Servo motor shaft, 6,000 a year, 7,000 rpm, 2.8 N m peak. Datum is the motor's mounting face, z = 0, z rearward.
- Driven end, in front: 9 mm pulley bore, 3 x 3 x 14 key. A belt pulls 150 N at z = −9.85.
- A 12 mm lip seal may be fitted between z = 0 and 7.
- Front bearing: 12 mm bore, z 10.5 to 18.5, fitted from the front.
- Rotor hub: 14 mm bore, z 27 to 83, with a 3 mm brass ring at each end, all shrunk on from the rear. The front ring needs a stop.
- Rear bearing: 10 mm bore, z 94 to 102. It locates the shaft, with a DIN 471 circlip behind it.
- Encoder: 1:3 cone, 9 mm at z = 118, 8 mm long, held by a central M3 screw.

The pieces go on from both ends, so the shaft is thickest near the front and steps down each way. A 16 mm collar from z = 18.5 to 24 stops the front bearing on one side and the brass ring on the other. Behind it come 14.028 mm for the hub's shrink fit, a 13 mm neck, 10.005 mm for the rear bearing, and the cone.

The seal land is 11.95 mm, so the front bearing slides over it to its 12.005 mm journal. At 7,000 rpm it passes under the lip at π × 0.01195 × 7,000 / 60 = 4.4 m/s; above 4 m/s a lip seal needs 55 HRC, and heat-treated 42CrMo4 has only about 30, so the lip would wear a groove and leak. The land is therefore induction hardened to at least 55 HRC from z = 1 to 8, after turning and before grinding, with 0.5 mm of hard depth left.

It is turned from heat-treated 42CrMo4, the seal land is hardened, then the land, the fits and the cone are ground between centres; small undercuts let the wheel run out at four shoulders. At the 8.6 mm undercut beside the driven end, the belt bends it with 150 × 9.35 / 62.7 = 22 MPa, and the undercut under the front bearing's rear edge sees about 23 MPa, so there is ample reserve for jams.

The keyway is 1.8 mm deep and open at the end. Both ends have M3 threads.

The part in build123d (millimetres):

```python
"""Shaft."""

from functools import cache
from math import radians, tan
from build123d import *

LEAD_IN = 0.5
M3 = 3
M3_CORE = 2.5
DRILL_POINT = 118
FLANGE_T = 9
FRONT_BEARING, FRONT_BEARING_AT = (12, 28, 8, 17.1), 10.5
REAR_BEARING = (10, 26, 8, 15.1)
SEAT_GRIP = 0.005
SHAFT_CLIP_GROOVE = 9.6
SHAFT_CLIP_SLOT = 1.1
HOUSING_L = 93
REAR_AT = FLANGE_T + HOUSING_L
SHAFT_D, SHAFT_OUT, SHAFT_CHAMFER = 9, 19.7, 0.3
KEY_W, KEY_L, KEY_DEPTH, KEY_FROM, KEY_GRIP = 3, 14, 1.8, 1.5, 0.02
END_THREAD, END_DRILL, CENTRE_D = 9, 11, 4
LAND_D, COLLAR_D, HUB_BORE, HUB_GRIP, NECK_D, STUB_D = 11.95, 16, 14, 0.028, 13, 9  # the land is induction hardened to at least 55 HRC from z = 1 to 8, then ground
TAPER_AT, TAPER_L, TAPER = 118, 8, 1 / 3  # the encoder's 1:3 cone, ground with the journals to a ring gauge
UNDERCUT_R, UNDERCUT_DEPTH = 0.5, 0.2
BALANCE_T = 3
SHEETS = 112
SHEET_T = 0.5
STACK_AT = 27
STACK_L = SHEETS * SHEET_T
STACK_TO = STACK_AT + STACK_L
DOWN = (Align.CENTER, Align.CENTER, Align.MAX)


def outline(points, plane=Plane.XZ, radii=None):
    """A closed sketch through points; radii rounds the corners of those numbers."""
    with BuildSketch() as flat:
        with BuildLine():
            Polyline(*points, close=True)
        make_face()
        for k, radius in (radii or {}).items():
            fillet(flat.vertices().sort_by_distance((*points[k], 0))[0], radius)
    return plane * flat.sketch


@cache
def drilled(core, depth, major=0, thread=0):
    """The room of a blind hole down from z = 0, with the drill's point and, if tapped, the thread at its major diameter."""
    tip = depth + core / 2 / tan(radians(DRILL_POINT / 2))
    mouth = [(major / 2, 0), (major / 2, -thread), (core / 2, -thread)] if major else [(core / 2, 0)]
    with BuildPart() as hole:
        revolve(outline([(0, 0), *mouth, (core / 2, -depth), (0, -tip)]), Axis.Z)
    return hole.part


COLLAR_AT, RING_AT = FRONT_BEARING_AT + FRONT_BEARING[2], STACK_AT - BALANCE_T
NECK_AT, REAR_BEARING_AT, SHAFT_END = STACK_TO + BALANCE_T + LEAD_IN, REAR_AT - REAR_BEARING[2], TAPER_AT + TAPER_L
STUB_AT = REAR_AT + 3
FRONT_JOURNAL, HUB_JOURNAL, REAR_JOURNAL = FRONT_BEARING[0] + SEAT_GRIP, HUB_BORE + HUB_GRIP, REAR_BEARING[0] + SEAT_GRIP
TAPER_END_D = STUB_D - TAPER * TAPER_L
UNDERCUTS = [(SHAFT_D, -UNDERCUT_R), (FRONT_JOURNAL, COLLAR_AT - UNDERCUT_R), (HUB_JOURNAL, RING_AT + UNDERCUT_R), (REAR_JOURNAL, REAR_BEARING_AT + UNDERCUT_R)]


def shaft_profile(stock=0.0):
    """Radius and z from the shaft end to the encoder's taper; stock is left on the faces that are ground."""
    c = SHAFT_CHAMFER
    end, land, front, hub, rear, stub, tip = (d / 2 + stock for d in (SHAFT_D, LAND_D, FRONT_JOURNAL, HUB_JOURNAL, REAR_JOURNAL, STUB_D, TAPER_END_D))
    return [(end - c - stock, -SHAFT_OUT), (end, c + stock - SHAFT_OUT), (end, 0), (land - c - stock, 0), (land, c + stock), (land, FRONT_BEARING_AT - 1.5),
            (front, FRONT_BEARING_AT - 0.5), (front, COLLAR_AT), (COLLAR_D / 2 - c, COLLAR_AT), (COLLAR_D / 2, COLLAR_AT + c), (COLLAR_D / 2, RING_AT - c),
            (COLLAR_D / 2 - c, RING_AT), (hub, RING_AT), (hub, NECK_AT), (NECK_D / 2, NECK_AT + 1.5), (NECK_D / 2, REAR_BEARING_AT - c), (NECK_D / 2 - c, REAR_BEARING_AT),
            (rear, REAR_BEARING_AT), (rear, STUB_AT), (stub, STUB_AT + 2), (stub, TAPER_AT), (tip + c * TAPER / 2, SHAFT_END - c - stock), (tip - c - stock, SHAFT_END)]


with BuildPart() as shaft:
    revolve(outline([(0, -SHAFT_OUT), *shaft_profile(), (0, SHAFT_END)]), Axis.Z)
    for d, z in UNDERCUTS:
        with Locations((0, 0, z)):
            Torus(d / 2 - UNDERCUT_DEPTH + UNDERCUT_R, UNDERCUT_R - 0.005, mode=Mode.SUBTRACT)
    with BuildSketch(Plane.XY.offset(REAR_AT)):
        Circle(REAR_JOURNAL)
        Circle(SHAFT_CLIP_GROOVE / 2, mode=Mode.SUBTRACT)
    extrude(amount=SHAFT_CLIP_SLOT, mode=Mode.SUBTRACT)
    with Locations(Location((0, 0, -SHAFT_OUT), (180, 0, 0)), (0, 0, SHAFT_END)):
        add(drilled(M3_CORE, END_DRILL, M3, END_THREAD), mode=Mode.SUBTRACT)
        Cone(0, CENTRE_D / 2, CENTRE_D / 2 / tan(radians(30)), align=DOWN, mode=Mode.SUBTRACT)
    with BuildSketch(Plane.YZ.offset(SHAFT_D / 2 - KEY_DEPTH)):  # the keyway, P9, open at the end
        with Locations((0, -SHAFT_OUT)):
            SlotOverall(2 * (KEY_FROM + KEY_L), KEY_W - KEY_GRIP, rotation=90)
    extrude(amount=KEY_W, mode=Mode.SUBTRACT)

result = shaft.part
```
